A moving robot arm has a 27 mm cable conduit that must be held at three places, standing off a machined floor. One bracket should serve all three, so 4,500 are needed a year.
- Floor: two M5 threads 12 mm apart, in a flat seat of Ø36 whose centre lies 4 mm from the line of the threads, toward the conduit. Screw heads are Ø8.5 × 5.
- Conduit clip: rubber-lined, tab 12 wide and 2 thick with an M5 hole, fixed to an upright face. The conduit's centre lies 21.5 mm from the hole along the tab and 15 mm in front of the face. It is set at up to 45° from upright, differently at each place. Its lock nut is 8 across flats and 6.2 high.
- A hex key must reach the floor screws from above with the clip in place.
- The conduit pulls with up to 50 N in any direction, all day long.
- Oily air, some dust.

An L of 3 mm S235, cut by laser, bent once and zinc plated, is the cheapest thing that gives a floor screw and an upright face. It is 24 mm wide with a 24 mm foot, so its corners stay inside the Ø36 seat.

The screw line is 17 mm behind the upright's face. The lock nut reaches 9.2 mm back and the screw heads begin at 12.75, so a key gets past. The clip's hole is 19 mm up, which keeps the nut about 6 mm above the heads and lets the clip tilt 45° without touching the floor. The upright ends at 27 mm.

The 50 N act at the conduit's centre, up to 52 mm from the screw line, where the holes leave 13 mm of foot: 50 × 52 / (13 × 3² / 6) = 133 MPa. That is well under yield; its life in service is to be tested. The bend has 3 mm inside radius, one thickness, so it doesn't crack.

The part in build123d (millimetres):

```python
"""Clip angle."""

import math
from types import SimpleNamespace as Sizes
from build123d import *

CUT = Mode.SUBTRACT
CLEAR = {3: 3.4, 4: 4.5, 5: 5.5, 6: 6.6, 8: 9, 10: 11, 12: 13.5, 16: 18}
ANGLE = Sizes(thick=3, wide=24, foot=24, high=27, hole=19, screws=[(-6, -17), (6, -17)])


def tangents(outline):
    """For each circle of an outline: the straight from it to the next."""
    lines = []
    for (x0, y0, r0), (x1, y1, r1) in zip(outline, outline[1:] + outline[:1]):
        a = math.atan2(y1 - y0, x1 - x0) - math.acos((r0 - r1) / math.hypot(x1 - x0, y1 - y0))
        lines.append((Vector(x0 + r0 * math.cos(a), y0 + r0 * math.sin(a)), Vector(x1 + r1 * math.cos(a), y1 + r1 * math.sin(a))))
    return lines


def band(outline):
    """The sketch of an outline."""
    if len(outline) == 1:
        return Face(Wire.make_circle(outline[0][2], Plane(origin=(*outline[0][:2], 0))))
    lines = tangents(outline)
    return Face(Wire([e for (a, b), (c, _) in zip(lines, lines[1:] + lines[:1]) for e in (Edge.make_line(a, b), Edge.make_tangent_arc(b, b - a, c))]))


def rounds(points, d, z0, z1, at=Plane.XY, mode=Mode.ADD):
    return extrude([at.offset(z0) * band([(x, y, d / 2)]) for x, y in points], z1 - z0, dir=at.z_dir, mode=mode)


t = ANGLE.thick
with BuildPart() as angle:
    with BuildSketch(Plane.YZ) as side:
        Polygon((0, 0), (0, ANGLE.high), (-t, ANGLE.high), (-t, t), (-ANGLE.foot, t), (-ANGLE.foot, 0), align=None)
        fillet(side.vertices().sort_by_distance((-t, t))[0], t)
        fillet(side.vertices().sort_by_distance((0, 0))[0], 2 * t)
    extrude(amount=ANGLE.wide / 2, both=True)
    rounds(ANGLE.screws, CLEAR[5], 0, t, mode=CUT)
    rounds([(0, ANGLE.hole)], CLEAR[5], 0, t, Plane.XZ, CUT)

result = angle.part
```
